Joining table, ball nut and guides of a linear axis, this part (y 0 at the table's middle, z 0 at the machine bed) carries 50 kg and 1,388 N, or 4.3 kN in a crash. It rests on four guide blocks, 27 wide, topped at z 31, centred at x ±31, y -23 and 33, with M3 threads on 20 x 20. The nut, on z 35, has a 28 mm body, y -47 to -12, and a 48 mm flange ahead of it, with six M5 on a 38 circle, at both sides and on the diagonals; the screw is 16 across. The table sits at z 55.5 with M5 at x ±21, y -20, 7 and 34, and 4 mm dowels at x ±28, y 20.5. Walls at x ±34.5, a ceiling at z 38 beyond them and sides at x ±45.1 limit it; between the rails a trough, x ±22, goes down to z 10.5. At one place of the travel, 6.2 mm holes in the ceiling stand over x ±41, y -33, -13, 23 and 43, for screws and their driver. Bumpers, 10 x 12 with M4 studs, must reach y -66.5 and 60.5; metal stops the far end at y 56.5. Needed: 1,000 yearly.

Bores, pads and threads on four sides leave little for a die to do, so the saddle is milled from 6061-T6 plate. Block pads and keel flank share one set-up; the nut's bore and face share another.

A keel runs down between the blocks. Its left flank, at x -17.5, locates the left blocks; the right flank stands 0.1 clear, so the right blocks follow their own rail. The keel's end at y 56.5 is the far stop.

The nut's seat is 28.4, which lets the nut move 0.2 to the screw's true axis before it is tightened.

Under the ceiling only thin wings fit. They are 3 mm thick, and M3 heads on them end at z 37, 1 mm below it. The inner block screws go down through the neck, which is 66 wide and 1.5 clear of the walls.

Two horns beside the nut's flange, 1 mm clear of it, carry the front bumpers to y -54.5. The rear pair stands on the back face at y 48.5.

CAD program (FreeCAD, mm):

```python
"""Saddle."""

import math
import FreeCAD as App
import Part
from FreeCAD import Vector

AXIS_Z = 35
LEAD_IN, EDGE = 0.5, 0.3  # chamfers of bores, and of small holes and edges
# Tapped holes are (d, pitch, thread, drilled), reamed ones (depth, drilled); with depths of thread and core hole
CLEAR = {3: 3.4, 4: 4.5, 5: 5.5}
PRESS, REAM_STOCK = 0.02, 0.2  # dowels are m6, and their tight holes are reamed this much under size
DOWEL_D = 4
DOWEL_PRESS_D = DOWEL_D - PRESS


def both(x, *others):
    """A left and a right place for each of the other coordinates."""
    return [(side * x, other) for other in others for side in (-1, 1)]


def about_axis(circle, *angles):
    """Places (x, z) on a circle about the screw; angles run from +x toward +z."""
    return [(circle / 2 * math.cos(math.radians(a)), AXIS_Z + circle / 2 * math.sin(math.radians(a))) for a in angles]


DIAGONALS = (45, 135, 225, 315)
SEAT_Z = 18
RAIL_X = 31
BLOCK_W = 27
BLOCK_H = 13
BLOCK_HOLES = both(10, -10, 10)
BLOCKS = both(RAIL_X, -23, 33)  # from the table's middle
RETAINER_BOSS = 5.5
NUT_D = 28
NUT_FLANGE_T = 10
NUT_HOLES, NUT_TAP = about_axis(38, 0, 180, *DIAGONALS), (5, 0.8, 9.3, 10.6)
TABLE_SEAT_Z = 55.5
ACCESS_HOLES = both(21, -20, 7, 34)
TABLE_DOWELS, TABLE_REAM = both(28, 20.5), (5, 6)
NUT_Y = -57  # the nut's flange stands a little ahead of the table
SADDLE_X, SADDLE_FRONT, SADDLE_LOW_Z = 33, NUT_Y + NUT_FLANGE_T, SEAT_Z + BLOCK_H
WING_X, WING_Z, WING_ROOT_X, WING_ROOT_Z = RAIL_X + BLOCK_W / 2, 34, 37.5, 37
KEEL_X, KEEL_Z, KEEL_PLAY = RAIL_X - BLOCK_W / 2, 16.5, 0.1  # the left blocks bear on the keel's flank; the right ones follow their rail
KEEL_REAR = 56.5  # the far hard stop
HORN_X, HORN_Z = 25, 38.5
NUT_SEAT_D, NUT_SEAT_DEPTH, TUNNEL_D = NUT_D + 0.4, 36, 19  # the nut floats in its seat until it is set on the screw's axis
BUMPER_L = 12
BUMPER_GIVE = 4
BUMPER_TAP = (4, 0.7, 7.1, 8.3)
FRONT_BUMPERS, REAR_BUMPERS = both(29.3, 34.5), both(27, 37.5)
HORN_Y = NUT_Y - RETAINER_BOSS - BUMPER_GIVE + BUMPER_L
SADDLE_REAR = KEEL_REAR + BUMPER_GIVE - BUMPER_L
SADDLE_TAP, BLOCK_SCREW_BORE, BLOCK_SCREW_SEAT_Z = (5, 0.8, 10, 12.5), 6, 48
BLOCK_SCREWS = [(x + dx, y + dy) for x, y in BLOCKS for dx, dy in BLOCK_HOLES]
INNER_SCREWS = [p for p in BLOCK_SCREWS if abs(p[0]) < RAIL_X]


def on_top(places, z):
    return [App.Placement(Vector(x, y, z), App.Rotation()) for x, y in places]


def on_front(places, y):
    return [App.Placement(Vector(x, y, z), App.Rotation(Vector(1, 0, 0), 90)) for x, z in places]


def on_rear(places, y):
    return [App.Placement(Vector(x, y, z), App.Rotation(Vector(1, 0, 0), -90)) for x, z in places]


ON_AXIS = [(0, AXIS_Z)]


def polygon_face(points):
    """A flat face between corners."""
    return Part.Face(Part.makePolygon(points + points[:1]))


def turned(outline):
    """A solid of revolution from (radius, length) corners, about z."""
    profile = polygon_face([Vector(r, 0, z) for r, z in outline])
    return profile.revolve(Vector(0, 0, 0), Vector(0, 0, 1), 360)


def bore(d, depth, mouth=0):
    """A flat-bottomed hole down from z = 0, with a chamfered mouth."""
    rim = [(d / 2 + mouth, 0), (d / 2, -mouth)] if mouth else [(d / 2, 0)]
    return turned([(0, 0), *rim, (d / 2, -depth), (0, -depth)])


def stepped(d, depth, core, drilled):
    """A tapped or reamed hole with the drilled hole that goes on below it."""
    return turned([(0, 0), (d / 2 + EDGE, 0), (d / 2, -EDGE), (d / 2, -depth), (core / 2, -depth), (core / 2, -drilled), (0, -drilled)])


def tapped(tap):
    d, pitch, thread, drilled = tap
    return stepped(d, thread, d - pitch, drilled)


def core_for(d):
    """The stock drill that goes before a reamer."""
    return round(d - REAM_STOCK, 1)


def reamed(d, ream):
    depth, drilled = ream
    return stepped(d, depth, core_for(d), drilled)


def sink(part, tool, places):
    """Takes a tool's shape out of the part, at each place."""
    return part.cut([tool.transformed(place.toMatrix()) for place in places])


def mirrored(half):
    """A whole outline from the corners of its right half."""
    return half + [(-x, z) for x, z in reversed(half) if x]


def slab(x, y, z):
    """A box between two values on each axis."""
    return Part.makeBox(x[1] - x[0], y[1] - y[0], z[1] - z[0], Vector(x[0], y[0], z[0]))


def keel_outline():
    """Seen from above; its far corners are chamfered to run in between the guide blocks."""
    left, right, c = -KEEL_X, KEEL_X - KEEL_PLAY, 2 * LEAD_IN
    corners = [(left, SADDLE_FRONT), (right, SADDLE_FRONT), (right, KEEL_REAR - c),
               (right - c, KEEL_REAR), (left + c, KEEL_REAR), (left, KEEL_REAR - c)]
    return polygon_face([Vector(x, y, KEEL_Z) for x, y in corners])


outline = mirrored([(WING_X, SADDLE_LOW_Z), (WING_X, WING_Z), (WING_ROOT_X, WING_Z), (WING_ROOT_X, WING_ROOT_Z),
                    (SADDLE_X, WING_ROOT_Z), (SADDLE_X, TABLE_SEAT_Z)])
body = polygon_face([Vector(x, SADDLE_FRONT, z) for x, z in outline]).extrude(Vector(0, SADDLE_REAR - SADDLE_FRONT, 0))
keel = keel_outline().extrude(Vector(0, 0, SADDLE_LOW_Z - KEEL_Z))
# Two horns carry the front bumpers past the nut's flange.
horns = [slab(x, (HORN_Y, SADDLE_FRONT), (SADDLE_LOW_Z, HORN_Z)) for x in ((-SADDLE_X, -HORN_X), (HORN_X, SADDLE_X))]
saddle = body.multiFuse([keel] + horns).removeSplitter()

saddle = sink(saddle, bore(NUT_SEAT_D, NUT_SEAT_DEPTH, LEAD_IN), on_front(ON_AXIS, SADDLE_FRONT))
saddle = sink(saddle, bore(TUNNEL_D, KEEL_REAR - SADDLE_FRONT), on_front(ON_AXIS, SADDLE_FRONT))
saddle = sink(saddle, tapped(NUT_TAP), on_front(NUT_HOLES, SADDLE_FRONT))
saddle = sink(saddle, bore(CLEAR[3], TABLE_SEAT_Z - SADDLE_LOW_Z), on_top(BLOCK_SCREWS, TABLE_SEAT_Z))
saddle = sink(saddle, bore(BLOCK_SCREW_BORE, TABLE_SEAT_Z - BLOCK_SCREW_SEAT_Z), on_top(INNER_SCREWS, TABLE_SEAT_Z))
saddle = sink(saddle, tapped(SADDLE_TAP), on_top(ACCESS_HOLES, TABLE_SEAT_Z))
saddle = sink(saddle, reamed(DOWEL_PRESS_D, TABLE_REAM), on_top(TABLE_DOWELS, TABLE_SEAT_Z))
saddle = sink(saddle, tapped(BUMPER_TAP), on_front(FRONT_BUMPERS, HORN_Y) + on_rear(REAR_BUMPERS, SADDLE_REAR))

result = saddle.removeSplitter()
Part.show(result)
```
